A steered wheel hangs on one leg, and this part joins that leg to the kingpin above the tyre. Datum: kingpin axis and the underside of its flange.

The flange is 60 across, with a 27.96 spigot 2.5 long and four M6 threads on a 48 circle at 45°. The kingpin is bored 18 for a cable. The leg's flat face stands 73 inboard of the axis and is 76 wide. At 12.5 below the datum it has 9 mm screw holes at ±27 from the centre line, 5.1 mm dowel holes at ±15, and a 14 mm hole in the middle. The 5.6 mm wheel cable comes through that hole and must reach the kingpin's bore; water will follow it.

The tyre's top passes 37 below the datum, the ground lies 272 below. The ground pushes up under the kingpin with 600 N, and sideways with 105 N. Ten robots a year, four each.

Up to the leg's joint the two loads make 600 x 73 + 105 x 259.5 = 71 N m. The leg pries about an edge of the end face, so a thick block helps: at 25 mm the lever is 12.5, and each of two M8 screws bears about 2.8 kN. Their threads go 19 deep, and the dowels fix the leg's place.

The block is milled from aluminium 6061-T6, 76 wide like the leg, with a round nose beyond the kingpin. It ends 12 above the tyre. The M6 heads therefore sink into counterbores 7 deep, which leaves 18 of metal under the flange.

A 28 mm pilot centres the kingpin. The cable lies in a groove 13 wide and 18 deep, open at the top for laying it in and closed by a 7 mm floor. A 6.6 hole near the leg drains it. The crown is powder coated, with its seats masked.

CAD program (CadQuery, mm):

```python
"""Fork crown. z runs up the kingpin's axis from the crown's underside; the kingpin's flange rests at z = 25."""

import cadquery as cq

PITCH = {3: 0.5, 4: 0.7, 5: 0.8, 6: 1, 8: 1.25}
CLEAR = {3: 3.4, 4: 4.5, 5: 5.5, 6: 6.6, 8: 9}
COUNTERBORE = {6: 11, 8: 14}
LEG_Z = -73
CROWN_T = 25
FORK_W = 76
CROWN_NOSE = 17
KINGPIN_PCD = 48
FORK_SCREW_Y = 27
FORK_DOWEL_Y = 15
GROOVE_W = 13
GROOVE_DEPTH = 18
CROWN_DRAIN = (LEG_Z + 10, 0)  # through the floor of the cable groove
KINGPIN_BORE = 18


def tapped(body, size, depth, points):
    """Blind threads, with the tap drill three pitches deeper."""
    return (
        body.pushPoints(points)
        .hole(size, depth)
        .faces("<X")
        .workplane(origin=(LEG_Z, 0, CROWN_T / 2))
        .pushPoints(points)
        .hole(size - PITCH[size], depth + 3 * PITCH[size])
    )


crown = (
    cq.Workplane("XY")
    .moveTo(LEG_Z, -FORK_W / 2)
    .lineTo(CROWN_NOSE, -FORK_W / 2)
    .threePointArc((CROWN_NOSE + FORK_W / 2, 0), (CROWN_NOSE, FORK_W / 2))
    .lineTo(LEG_Z, FORK_W / 2)
    .close()
    .extrude(CROWN_T)
)

# cable groove
crown = (
    crown.faces(">Z")
    .workplane(origin=(0, 0, CROWN_T))
    .moveTo(LEG_Z / 2, 0)
    .rect(-LEG_Z, GROOVE_W)
    .cutBlind(-GROOVE_DEPTH)
    .faces(">Z")
    .workplane(origin=(0, 0, CROWN_T))
    .hole(KINGPIN_BORE + 2, GROOVE_DEPTH)
)

crown = (
    crown.faces(">Z")
    .workplane(origin=(0, 0, CROWN_T))
    .hole(28, 3)  # pilot for the kingpin
    .faces(">Z")
    .workplane(origin=(0, 0, CROWN_T))
    .pushPoints([CROWN_DRAIN])
    .hole(CLEAR[6])
    .faces("<Z")
    .workplane(origin=(0, 0, 0))
    .polarArray(KINGPIN_PCD / 2, 45, 360, 4)
    .cboreHole(CLEAR[6], COUNTERBORE[6], 7)
)

crown = tapped(
    crown.faces("<X").workplane(origin=(LEG_Z, 0, CROWN_T / 2)),
    8,
    19,
    [(-FORK_SCREW_Y, 0), (FORK_SCREW_Y, 0)],
)
crown = (
    crown.faces("<X")
    .workplane(origin=(LEG_Z, 0, CROWN_T / 2))
    .pushPoints([(-FORK_DOWEL_Y, 0), (FORK_DOWEL_Y, 0)])
    .hole(5, 11)
)

result = crown
```
